A spindle motor's body is a stack of thin steel sheets, 130 mm square with 21.5 mm corner chamfers, and this part closes each end of it and centres a housing there. Measured from the motor axis, the housing's spigot is 116.02 mm in diameter and 4 mm long; four M5 tie bolts pass on a 125.5 mm circle, 21.3° to one side of the centre lines, and four 5 mm locating pins sit at 21.3° to the other side. Sixteen air ducts must continue through: along and across each diagonal their corners lie at (60.8, 1.3), (74, 1.3), (74, 10.2), (60.2, 8.2) and (59.8, 10.7), (74, 12.8), (65.8, 21.8), (57.6, 19), mirrored about the diagonal. The bolts clamp with 31 kN in all, in oily air up to 100 °C, and 40,000 parts are needed a year.

Thin sheets can't hold a precise register at their edge, so a solid plate has to. It is die-cast in A380, because sixteen ducts and four bolt holes then cost no drilling or milling; only the two faces, the register and the pin holes are machined.

The plate is 6 mm thick, which takes the 4 mm spigot and leaves 2 mm before the first sheet. The 116 mm bore has a 0.5 mm lead-in at both ends, so the same plate serves front and rear. About 2.5 mm of metal separates it from the ducts and keeps cooling air out of the winding room.

Toward the sheets about 3,500 mm² of face remains, so 31 kN presses there with some 9 MPa. The pin holes are 4.975 mm, a press fit of 0.025 mm that fixes the plate's angle. The tie bolt holes stay as cast, at least 5.5 mm wide with draft.

The model, in FreeCAD:

```python
"""End plate."""

import math
import FreeCAD as App
import Part
from FreeCAD import Vector

BODY, BODY_CORNER = 130, 21.5
PLATE_T = 6
STOCK = 0.5  # machining stock on the die castings
LEAD_IN = 0.5
REGISTER_D = 116
TIE_PCD = 125.5
TIE_ANGLE = 21.3
TIE_HOLE = 5.5
DUCTS = [[(60.8, 1.3), (74, 1.3), (74, 10.2), (60.2, 8.2)], [(59.8, 10.7), (74, 12.8), (65.8, 21.8), (57.6, 19)]]
DUCT_R = 1.6
PIN_SEAT = 4.975


def polar(radius, angle):
    return radius * math.cos(math.radians(angle)), radius * math.sin(math.radians(angle))


def ring_of(diameter, start, count=4):
    return [polar(diameter / 2, start + 360 * k / count) for k in range(count)]


def turned_by(points, angle):
    c, s = polar(1, angle)
    return [(x * c - y * s, x * s + y * c, *rest) for x, y, *rest in points]


def slope(depth, angle):
    return depth * math.tan(math.radians(angle))


def octagon(width, corner, radius):
    half = width / 2
    return [p for k in range(4) for p in turned_by([(half, half - corner, radius), (half - corner, half, radius)], 90 * k)]


def outline(points, z, inset=0):
    """A wire at height z around convex corners (u, v, radius), moved inwards by inset."""
    corners = []
    for before, corner, after in zip(points[-1:] + points[:-1], points, points[1:] + points[:1]):
        radius = corner[2]
        p = Vector(corner[0], corner[1], z)
        a = (Vector(before[0], before[1], z) - p).normalize()
        b = (Vector(after[0], after[1], z) - p).normalize()
        inward = (a + b).normalize()
        half_angle = a.getAngle(b) / 2
        centre = p + inward * (radius / math.sin(half_angle))
        # the arc keeps its centre, and its radius shrinks by the inset
        start, end = [centre + (p + side * (radius / math.tan(half_angle)) - centre) * (1 - inset / radius) for side in (a, b)]
        corners.append((start, centre - inward * (radius - inset), end))
    edges = []
    for corner, following in zip(corners, corners[1:] + corners[:1]):
        edges.append(Part.Arc(*corner).toShape())
        edges.append(Part.LineSegment(corner[2], following[0]).toShape())
    return Part.Wire(edges)


def duct_core(points, start, end, draft):
    """A core along z through rounded corners, which narrows from start."""
    return Part.makeLoft([outline(points, start), outline(points, end, slope(abs(end - start), draft))], True, True)


def core_pin(d, start, end, draft):
    """A round pin along z that narrows from d at start."""
    return Part.makeCone(d / 2, d / 2 - slope(end - start, draft), end - start, Vector(0, 0, start))


TIE_BOLTS, STACK_PINS = ring_of(TIE_PCD, TIE_ANGLE), ring_of(TIE_PCD, -TIE_ANGLE)
DUCT_OUTLINES = [turned_by([(u, side * v, DUCT_R) for u, v in duct], 45 + 90 * k) for k in range(4) for duct in DUCTS for side in (1, -1)]


def plate_casting():
    front, back = -STOCK, PLATE_T + STOCK
    body = octagon(BODY, BODY_CORNER, 1)
    plate = Part.makeLoft([outline(body, back), outline(body, front, slope(back - front, 1.8))], True, True)
    cores = [core_pin(REGISTER_D - 0.6, front, back, 3.7)]
    cores += [duct_core(duct, front, back, 3.7) for duct in DUCT_OUTLINES]
    tie_core = core_pin(TIE_HOLE + 0.9, front, back, 3.7)
    cores += [tie_core.translated(Vector(x, y, 0)) for x, y in TIE_BOLTS]
    return plate.cut(cores)


bore = REGISTER_D / 2

# what the facing and boring cuts leave
machined = Part.makeCylinder(BODY, PLATE_T).cut(Part.makeCylinder(bore, PLATE_T))
bore_rims = [e for e in machined.Edges if isinstance(e.Curve, Part.Circle) and abs(e.Curve.Radius - bore) < 1e-6]
machined = machined.makeChamfer(LEAD_IN, bore_rims)

part = plate_casting().common(machined)
part = part.cut([Part.makeCylinder(PIN_SEAT / 2, PLATE_T + 2, Vector(x, y, -1)) for x, y in STACK_PINS])

result = part
Part.show(result)
```
